Design the seat for a robot arm on top of its pedestal. Datum: the arm's upright axis and the plane of the seat.

- Below: four upright steel tubes, 38.1 mm square, centred at (±85, ±85). Their tops lie 18.5 mm under the seat.
- Above: the arm's foot, 158 mm across. Four M8 screws come down at (±30, ±63) and reach 16 mm below the seat. Two 6 mm dowels at (±65, 0) must stand 6 mm proud.
- Around: a deck sheet 3.04 mm thick, its top level with the seat, with a round opening of 160 mm. Rain must not pass there; a foam ring, 162 to 186 mm across and 4.5 mm high when free, has to be squeezed under the deck.

The arm loads the seat with up to 200 N m in any direction. Sixty a year.

The tubes are steel and get welded on, so the plate is S235, cut 224 mm square. That leaves 8 mm outside each tube for the weld. A 6.6 mm hole over each tube vents it during welding.

Only the seat has to be flat. I start from 19.05 mm stock and mill a boss 156 mm across, faced to 18.5 mm, with 12.5 mm left around it. The boss passes the deck's opening with 2 mm all round, and the step squeezes the foam from 4.5 to 3 mm.

The M8 threads go right through, so the screws hold over 16 mm. With 200 N m sideways, two screws pull against the boss's far edge, 108 mm away: 200 / (2 × 0.108) = 930 N each, little for M8. The dowel holes are reamed 6 mm deep, so that a 12 mm dowel stands out by half. A 100 mm bore goes through the middle.

CAD program (CadQuery, mm):

```python
"""Pedestal plate. The arm's foot stands on its boss, on two dowels; a hole over each leg vents it for welding. z = 0 is the plate's underside; the seat lies at z = 18.5."""

import cadquery as cq

CLEAR = {2: 2.4, 2.5: 2.9, 3: 3.4, 4: 4.5, 5: 5.5, 6: 6.6, 8: 9}
ARM_Y = 430
FOOT_BOLT = (30, 63)
FOOT_DOWEL = 6
FOOT_DOWELS = [(-65, 0), (65, 0)]
LEG_AT = (85, 85)
PEDESTAL = 224
PEDESTAL_T = 18.5
PEDESTAL_BORE = 100
ARM_SEAT = 156
ARM_SEAT_H = 6


def corners_of(w, h, x=0, y=0):
    return [(x + i * w / 2, y + j * h / 2) for i in (-1, 1) for j in (-1, 1)]


def ream(body, spots, d, depth):
    """Blind reamed holes, with the drill's run-out below them."""
    return body.pushPoints(spots).hole(d, depth).pushPoints(spots).hole(round(d) - 0.2, depth + 1)


FOOT_BOLTS = corners_of(2 * FOOT_BOLT[0], 2 * FOOT_BOLT[1], 0, ARM_Y)

plate = (
    cq.Workplane("XY")
    .rect(PEDESTAL, PEDESTAL)
    .extrude(PEDESTAL_T - ARM_SEAT_H)
    .edges("|Z")
    .fillet(12)
    .faces(">Z")
    .workplane(origin=(0, 0, 0))
    .pushPoints(corners_of(*(2 * v for v in LEG_AT)))
    .hole(CLEAR[6])
    .moveTo(0, 0)
    .circle(ARM_SEAT / 2)
    .extrude(ARM_SEAT_H)
)
plate = (
    plate.faces(">Z")
    .workplane(origin=(0, 0, 0))
    .hole(PEDESTAL_BORE)
    .pushPoints([(x, y - ARM_Y) for x, y in FOOT_BOLTS])
    .hole(8)
)
plate = ream(plate, FOOT_DOWELS, FOOT_DOWEL, FOOT_DOWEL)

result = plate
```
